This part (200 a year) hangs a wafer robot's turning frame, up to 230 N with 16 N m of tilt, in a bearing of 100 mm bore, 8 wide, starting 14 mm above the spine's end, the datum. In mm from the axis: spine M4 at x -58, y 0 and ±22, dowels ±31; tie bar M3 at (65, 5) and (65, 19); six M3 at radius 45 for the bearing's clamp; a 64 mm column slides through; a bumper 12 mm wide and 15 long on an M3 stud at (-31, 38) must end 13.5 below datum; a 24 mm nut and its screw rise 2 at (-8, 51), other lift parts 3.5 between 230° and 305°. A 5 mm pin at height 4, 170.5°, must reach radius 77.5 and push a dog circling at 73 with 165 N; fixed parts hang at height 9 beyond radius 55.5, their screws at radius 63.5 (-39.5° and every 90°) reached from below.

The bearing decides the process: its 100 mm journal and the shoulder under it are turned in one chucking from an aluminium disc, so they run true to each other. The hub has a radius of 52.4 mm, which gives the inner ring a 2.4 mm shoulder and clears the fixed parts.

Outside the hub the rim is 8 mm thick, 1 mm under those parts, so the spine's and tie bar's screw heads are sunk. Its radius of 72 mm stays inside the dog. The pin sits 14.5 mm deep in the rim and stands out 5.5 mm; at the dog's middle, 165 N × 3.7 mm bends it with about 50 MPa.

The underside makes room for the lift at its top: 4 mm from 230° to 305°, and 3.5 mm over the nut. The bumper's seat is 1.5 mm deep, which puts its end at the right height. Four 10 mm holes let a driver through, and a 68 mm bore clears the column by 2 mm.

The part in CadQuery (millimetres):

```python
"""Top plate."""

import math
import cadquery as cq

HEADING = 279.5  # the paddle's radial line
STROKE, OVERRUN = 178, 1.5
ROTARY_ANGLE = HEADING - 180
LEAD = 0.4
TIGHT = 0.01  # the stop pin's hole is reamed twice so much under size, so that it grips
PITCH = {2: 0.4, 2.5: 0.45, 3: 0.5, 4: 0.7, 5: 0.8, 6: 1, 8: 0.75, 10: 1, 12: 1, 20: 1}  # fine from M8
CLEAR = {2: 2.4, 2.5: 2.9, 3: 3.4, 4: 4.5, 6: 6.6}  # ISO 273 medium
COUNTERBORE = {2: 4.2, 2.5: 5, 3: 6, 4: 8, 6: 14}
DOWEL_PLAY = 0.02  # holes that slip over a pair of dowels are reamed so much over size
MAIN_BORE, MAIN_WIDTH = 100, 8
FLANGE_Z = 340
STOP_PIN_D, STOP_PIN_Z, STOP_PIN_DEPTH, STOP_PIN_ANGLE = 5, 330, 14.5, 270 - ROTARY_ANGLE
OUTER_SCREW_R = 63.5
OUTER_SCREW_START = 60
INNER_CLAMP = (40, 52.4)
INNER_SCREW_R = 45
GEAR_PLATE_T = 12
ROTARY_R = 72
ROTARY_T = 8
TOP_PLATE_Z = 326
SPINE_X = -53
SPINE_T = 10
SPINE_SCREW_Y = 22
SPINE_DOWEL_Y = 31
TIE_BAR_X = 62
TIE_BAR = (6, 24)
TIE_BAR_SCREWS = (5, 19)
SCREW_AT = (-8, 51)
NUT_D = 24
BUMPER = (12, 15)
TOP_BUMPER_AT = (-31, 38)
NUT_ROOM = 3.5
DECK_Z = 121
COLUMN_R = 32


def polar(r, angle):
    return r * math.cos(math.radians(angle)), r * math.sin(math.radians(angle))


def both_sides(x, y):
    return [(x, y), (x, -y)]


def blind_hole(size, length, core, depth):
    """A blind hole down from the origin: finished to size over the length, with the core drill's point below."""
    return (
        cq.Workplane("XZ")
        .polyline([
            (0, 0.02), (size / 2, 0.02), (size / 2, -length), (core / 2, -length),
            (core / 2, -depth), (0, -depth - 0.3 * core)])
        .close()
        .revolve(360, (0, 0), (0, 1))
    )


def tapped(m, length):
    return blind_hole(m, length, round(m - PITCH[m], 2), length + 3 * PITCH[m])


def reamed(d, length):
    return blind_hole(d, length, round(d - 0.2, 1), length + 0.8)


SPINE_SCREWS = [(SPINE_X - SPINE_T / 2, y) for y in (-SPINE_SCREW_Y, 0, SPINE_SCREW_Y)]
SPINE_DOWELS = both_sides(SPINE_X - SPINE_T / 2, SPINE_DOWEL_Y)
TIE_SCREWS = [(TIE_BAR_X + TIE_BAR[0] / 2, y) for y in TIE_BAR_SCREWS]
JOURNAL_Z = FLANGE_Z - TOP_PLATE_Z
TOP_PLATE_H = JOURNAL_Z + MAIN_WIDTH
RELIEF_ANGLES, RELIEF_DEPTH = (230, 305), 4
TOP_BUMPER_SEAT = DECK_Z + GEAR_PLATE_T + STROKE + OVERRUN + BUMPER[1] - TOP_PLATE_Z
TOP_PLATE_PROFILE = [
    (COLUMN_R + 2, LEAD), (COLUMN_R + 2 + LEAD, 0),
    (ROTARY_R - LEAD, 0), (ROTARY_R, LEAD),
    (ROTARY_R, ROTARY_T - LEAD), (ROTARY_R - LEAD, ROTARY_T),
    (INNER_CLAMP[1], ROTARY_T),
    (INNER_CLAMP[1], JOURNAL_Z - 0.3), (INNER_CLAMP[1] - 0.3, JOURNAL_Z),
    (MAIN_BORE / 2, JOURNAL_Z),
    (MAIN_BORE / 2, TOP_PLATE_H - LEAD), (MAIN_BORE / 2 - LEAD, TOP_PLATE_H),
    (INNER_CLAMP[0] + LEAD, TOP_PLATE_H), (INNER_CLAMP[0], TOP_PLATE_H - LEAD),
    (INNER_CLAMP[0], JOURNAL_Z),
    (COLUMN_R + 2 + LEAD, JOURNAL_Z), (COLUMN_R + 2, JOURNAL_Z - LEAD)]

plate = cq.Workplane("XZ").polyline(TOP_PLATE_PROFILE).close().revolve(360, (0, 0), (0, 1))

# room for the R drive while the bumper gives
start, end = RELIEF_ANGLES
middle = (start + end) / 2
relief = (
    cq.Workplane("XY")
    .moveTo(*polar(COLUMN_R, start))
    .lineTo(*polar(ROTARY_R + 1, start))
    .threePointArc(polar(ROTARY_R + 1, middle), polar(ROTARY_R + 1, end))
    .lineTo(*polar(COLUMN_R, end))
    .threePointArc(polar(COLUMN_R, middle), polar(COLUMN_R, start))
    .close()
    .extrude(RELIEF_DEPTH)
)
plate = plate.cut(relief)

# spine, dowels, tie bar and driver access
rim = cq.Workplane("XY", origin=(0, 0, ROTARY_T))
plate = (
    plate
    .copyWorkplane(rim).pushPoints(SPINE_SCREWS).cboreHole(CLEAR[4], COUNTERBORE[4], 4.2)
    .copyWorkplane(rim).pushPoints(SPINE_DOWELS).hole(3 + DOWEL_PLAY)
    .copyWorkplane(rim).pushPoints(TIE_SCREWS).cboreHole(CLEAR[3], COUNTERBORE[3], 3.2)
    .copyWorkplane(rim).polarArray(OUTER_SCREW_R, OUTER_SCREW_START - ROTARY_ANGLE, 360, 4).hole(10)
)

# room for the ball nut, and the bumper seat
nut_room = cq.Workplane("XY").moveTo(*SCREW_AT).circle((NUT_D + 2) / 2).extrude(NUT_ROOM)
bumper_seat = cq.Workplane("XY").moveTo(*TOP_BUMPER_AT).circle((BUMPER[0] + 2) / 2).extrude(TOP_BUMPER_SEAT)
plate = plate.cut(nut_room).cut(bumper_seat)

# clamp ring
clamp_hole = tapped(3, 6).val()
clamp_holes = (
    cq.Workplane("XY", origin=(0, 0, TOP_PLATE_H))
    .polarArray(INNER_SCREW_R, 0, 360, 6)
    .eachpoint(lambda place: clamp_hole.moved(place))
)
plate = plate.cut(clamp_holes)

# bumper
bumper_hole = tapped(3, 7).rotate((0, 0, 0), (1, 0, 0), 180).translate((*TOP_BUMPER_AT, TOP_BUMPER_SEAT))
plate = plate.cut(bumper_hole)

# stop pin
stop_pin_hole = (
    reamed(STOP_PIN_D - 2 * TIGHT, STOP_PIN_DEPTH)
    .rotate((0, 0, 0), (0, 1, 0), 90)
    .translate((ROTARY_R, 0, STOP_PIN_Z - TOP_PLATE_Z))
    .rotate((0, 0, 0), (0, 0, 1), STOP_PIN_ANGLE)
)
result = plate.cut(stop_pin_hole)
```
